Datum: a vertical ball screw's axis, at this part's underside. The part steadies the screw's upper end, and carries a brake above and an encoder reader below.

The screw has a 608 bearing (8 x 22 x 7) pressed on, its lower face level with the datum. The screw is steel and held at its other end, 471 mm down; the wall that joins both ends is aluminium, and the room may change by 20 K. Guide shafts, 16 h6 and 12 h6, end 12 mm above the datum at 70 mm to either side, with up to 62 N sideways each. They are hardened stainless steel 420, and set screws lock their lower ends, 477 mm down. The brake gives 1 N m and has three 3.4 mm holes on a 24 mm radius, the first toward the 16 mm shaft. The reader's 3.4 mm holes are 33.5 mm toward the 12 mm shaft, ±14 front to rear.

The wall's face is 32.5 mm in front, with M4 countersunk holes 6 mm up, ±25 and ±75 across. Free: 108 mm toward the 16 mm shaft, 95 toward the 12 mm one, where leads run up, and 32 behind. 40 a year.

Heat decides the bearing seat. Over 471 mm and 20 K, aluminium grows 471 x 11e-6 x 20 = 0.10 mm more than the steel screw, so this bearing must float. Its seat is 22.02 mm, a slip fit, and 8 mm deep for a 7 mm bearing, which leaves 1 mm of travel.

The plate is 12 mm of aluminium 6061-T6, milled from a block. The bearing seat and both shaft seats are bored from below in one set-up, so that their spacing is right. The shaft seats go right through and end level with the shafts. They have no set screws: the shafts are locked below, and their steel grows even less than the screw's, 13e-6 per kelvin less than aluminium. Over the 483 mm from the lower set screws to this plate's mid-thickness, and 20 K, the wall outgrows them by 483 x 13e-6 x 20 = 0.13 mm. With the shafts locked here too, and if nothing gave, the 16 mm one alone would pull with 201 x 200000 x 13e-6 x 20 = 10500 N, so the set screws would slip and score the shafts, or the plate would be pulled out of square. The slip seats, 16.02 and 12.02 mm, steady the shafts sideways and let them slide, and the lower set screws keep them in.

Three M3 threads take the brake: 1 N m on 24 mm is 14 N a screw. Two more hold the reader. Four M4 threads in the front edge pull the plate against the wall. It is 176 mm wide, with 8 mm radii on the rear corners.

The part in build123d (millimetres):

```python
"""Upper plate."""

import math
from build123d import *

PITCH = {2: 0.4, 3: 0.5, 4: 0.7, 5: 0.8, 6: 1, 8: 1}  # M8 is the fine thread
LEAD_IN = 0.5
FIT = 0.02  # a dowel's or bearing's hole is finished this much under to press, or over to slip
PLATE = 8  # the aluminium tooling plate of the structure
COVER = 1.5
FACE_X = 155
BULKHEAD_X = FACE_X + COVER
RIB_X = BULKHEAD_X + PLATE
SCREW_X = 197
GUIDE_Y, MAIN_D, SECOND_D = 70, 16, 12
GUIDE_PLATE_W, GUIDE_PLATE_REAR, GUIDE_SCREWS_Y = 176, 25, (-75, -25, 25, 75)
UPPER_T = 12
TOP_BEARING = (8, 12.5, 22, 7)
BEARING_LIP = 18
BRAKE_SCREWS = [(24 * math.cos(math.radians(a)), 24 * math.sin(math.radians(a))) for a in (90, 210, 330)]
READER_Y = -16.5
READER_SCREWS = [(x, READER_Y - 17) for x in (-14, 14)]
UP = (0, 0, 1)
DOWN = (0, 0, -1)
REAR = (1, 0, 0)
FRONT = (-1, 0, 0)
FAR = (0, 1, 0)


def at(x, y, z, way=UP, x_dir=None):
    """A place whose z axis points the given way."""
    return Plane((x, y, z), x_dir=x_dir or (FAR if abs(way[0]) > 0.9 else REAR), z_dir=way).location


def facing(way, points, z=None):
    """Places for holes whose mouths face this way."""
    return Locations(*[at(*(p if z is None else (*p, z)), way) for p in points])


def span(x0, x1, y0, y1, radius=0, mode=Mode.ADD):
    """A rectangle of the current sketch, given by its sides."""
    with Locations(((x0 + x1) / 2, (y0 + y1) / 2)):
        if radius:
            RectangleRounded(abs(x1 - x0), abs(y1 - y0), radius, mode=mode)
        else:
            Rectangle(abs(x1 - x0), abs(y1 - y0), mode=mode)


def turned(*profile):
    """A body of revolution about z from its (radius, z) corners."""
    with BuildPart() as body:
        with BuildSketch(Plane.XZ):
            Polygon(*profile, align=None)
        revolve(axis=Axis.Z)
    return body.part


def tapped(m, depth=None, spare=3):
    """A thread at its major diameter: through, or blind and drilled spare pitches deeper."""
    if depth is None:
        Hole(m / 2)
    else:
        core, drilled = (m - PITCH[m]) / 2, depth + spare * PITCH[m]
        add(turned((0, 0), (m / 2, 0), (m / 2, -depth), (core, -depth), (core, -drilled), (0, -drilled - 0.6 * core)), mode=Mode.SUBTRACT)


def seat(d, depth=None):
    """A fitted bore with its lead-in."""
    CounterSinkHole(d / 2, d / 2 + LEAD_IN, depth, counter_sink_angle=90)


def guide_plate(thickness):
    """The plate's blank, with the threads for the screws that hold it to the wall."""
    with BuildPart() as plate:
        with BuildSketch() as outline:
            span(RIB_X - SCREW_X, GUIDE_PLATE_REAR, -GUIDE_PLATE_W / 2, GUIDE_PLATE_W / 2)
            fillet(outline.vertices().group_by(Axis.X)[-1], 8)
        extrude(amount=thickness)
        with facing(FRONT, [(RIB_X - SCREW_X, y) for y in GUIDE_SCREWS_Y], thickness / 2):
            tapped(4, 10)
    return plate.part


with BuildPart() as plate:
    add(guide_plate(UPPER_T))
    with facing(DOWN, [(0, 0, 0)]):
        seat(TOP_BEARING[2] + FIT, TOP_BEARING[3] + 1)  # this bearing floats
        Hole(BEARING_LIP / 2)
    for y, d in ((GUIDE_Y, MAIN_D), (-GUIDE_Y, SECOND_D)):
        with facing(DOWN, [(0, y, 0)]):
            seat(d + FIT)  # the shafts slide here: only their lower ends are locked
    with Locations(*BRAKE_SCREWS, *READER_SCREWS):
        tapped(3)

result = plate.part
```
